On a walkway almost 10 m above a yard, tools and stones must not be kicked off the outer edge. A tube screen already stands there; what is missing is the barrier at its foot, to ISO 14122-3: at least 100 mm high, with no more than a small gap under it.

The screen's uprights are 40 mm tubes on the steel floor, with their axes at 0, 465, 965 and 1,840 mm along the edge. Two ladder stiles stand between the second and third, with their outer faces in line with the tubes'. The floor runs on 40 mm past that line. Floor, tubes and stiles are mild steel and can be welded to.

Expect boots and dropped tools, rain and salt; it will be painted with the walkway. One machine has one such edge, so we need 150 a year.

The standard's 100 mm height is a stock size of flat bar, so this is S355 bar of 100 x 5, sawn to length.

It is 1,880 long: 1,840 between the end tubes' axes plus half a tube at each end, so it covers the screen from edge to edge in one piece. It stands on the floor against the outer side of the tubes and stiles. With no gap under it, small stones stay on the walkway too, and the 35 mm of floor left outside it gives room for a weld.

On the outer side it passes all uprights without notches, and its welds at the floor, the tubes and the stiles take a kick from inside. The longest free stretch between uprights is 835 mm, and there the floor weld holds its foot, so 5 mm is stiff enough.

The model, in FreeCAD:

```python
"""Screen toe board, drawn on end: z runs along the walkway's edge and starts 20 before the first tube's axis; y is up, from half the board's height."""

import FreeCAD as App
import Part
from FreeCAD import Vector

RAIL_D = 40
SCREEN_L = 1840
TOE_H = 100
TOE_T = 5


def toe_board(length):
    return Part.makeBox(TOE_T, TOE_H, length + RAIL_D, Vector(-TOE_T / 2, -TOE_H / 2, 0))


def make_screen_toe_board():
    return toe_board(SCREEN_L)


result = make_screen_toe_board()
Part.show(result)
```
